- One of four feet under a bench-top laboratory stirrer. It keeps the unit from sliding and holds its floor off the bench.
- Mates with the floor, 0.8 mm painted steel, which has a 4.5 mm hole at each foot. The floor is flat for 13 mm round the hole's centre; stay within that.
- Other screw heads stand 3.1 mm below the floor and must clear the bench by at least 5 mm.
- Load: about 10 N on each foot, with a full beaker on the unit. A small motor runs at up to 2,300 rpm above.
- Bench surfaces are wiped with water and 70% ethanol.
- 16,000 a year.

The foot has to grip, so it is natural rubber, compression moulded. At 9 mm high it leaves 5.9 mm under the 3.1 mm screw heads.

An M4 screw through the floor's hole holds it, and its head must never touch the bench. I hollow the foot from below, 10 mm across and 5.5 mm deep. A 3.1 mm head then sits 2.4 mm above the bench, under a 3.5 mm web that the screw clamps.

The outside tapers from 20.5 mm at the floor to 16.5 mm at the sole, so it draws out of a mould parted at the top face, and it stays inside the 13 mm radius. The sole's edge is rounded by 1 mm. What remains is a ring of about 96 mm², and 10 N on it gives 0.1 MPa, which is light for rubber.

The part in OpenSCAD (millimetres):

```openscad
// Foot.

$fn = 96;

CLEAR = 4.5;  // clearance hole for M4
FOOT_H = 9;
FOOT_D = 20.5;
SOLE_D = 16.5;
FOOT_WEB = 3.5;
SOLE_R = 1;  // rounding of the sole's outer edge

hole = CLEAR / 2;
flank = atan2(FOOT_H, (FOOT_D - SOLE_D) / 2);  // slope of the outer wall
steps = 16;

// Arc tangent to the sole and the outer wall, from the wall down to the sole
sole_edge = [
    for (i = [0 : steps])
        let (a = -90 + flank * (1 - i / steps))
        [SOLE_D / 2 - SOLE_R * tan(flank / 2) + SOLE_R * cos(a),
         SOLE_R + SOLE_R * sin(a)]
];

rotate_extrude()
    polygon(concat(
        [[hole, FOOT_H], [FOOT_D / 2, FOOT_H]],
        sole_edge,
        [[5, 0], [4.7, FOOT_H - FOOT_WEB], [hole, FOOT_H - FOOT_WEB]]
    ));
```
